Each side of a camera quadcopter lands on one of these, lying fore and aft at the foot of a single leg. The datum is the leg's axis.

- The leg's foot is a split clamp, 46 mm long and centred on the datum, with a 16 mm bore. Two opposed 3.8 mm pegs at its middle must keep the part from sliding or turning.
- A rubber cap with a 15.3 mm bore, 20 mm deep, is pushed over either end.
- In a landing, 50 N acts 46 mm behind the datum.
- The loaded craft's centre of gravity lies about 50 mm behind the datum; it should stand on a 10 degree slope.
- It must be light and bear wet grass.
- Radio aerials hang nearby and must not be screened.
- 6,000 a year.

The weight acts behind the leg, so the skid is set off the same way: 94 mm ahead of the leg and 141 mm behind it, 235 mm in all. That leaves about 90 mm of tube behind the loaded centre of gravity.

The clamp's bore fixes the outside at 16 mm. In a landing the rear cap takes 50 × 140 / 235 = 30 N. At the clamp's rear edge, 118 mm away, that bends the skid by 3,500 N mm. With a 1 mm wall the second moment is 1,330 mm⁴ and the stress 21 MPa.

Phenolic laminate tube carries this, doesn't rust and leaves the aerials alone. It is sawn to length and needs one drilled feature, a 4 mm hole through both walls for the pegs. The hole lies inside the clamp. The ends stay plain for the caps.

CAD program (build123d, mm):

```python
"""Skid. x runs aft from its front end; the leg's axis, the brief's datum, crosses it at x = LEG_Y - SKID_FRONT = 94.

LEG_Y and SKID_FRONT are the places of leg and front end on the craft, counted aft from the line that joins the front rotors.
"""

from build123d import *

TUBE_WALL = 1
PEG_HOLE = 4
LEG_Y = 170
SKID_D = 16
SKID_FRONT = 76
SKID_L = 235


def tube(d, length):
    with BuildPart() as part:
        with BuildSketch(Plane.YZ):
            Circle(d / 2)
            Circle(d / 2 - TUBE_WALL, mode=Mode.SUBTRACT)
        extrude(amount=length)
    return part.part


with BuildPart() as skid:
    add(tube(SKID_D, SKID_L))
    with Locations((LEG_Y - SKID_FRONT, 0)):
        Cylinder(PEG_HOLE / 2, 2 * SKID_D, mode=Mode.SUBTRACT)

result = skid.part
```
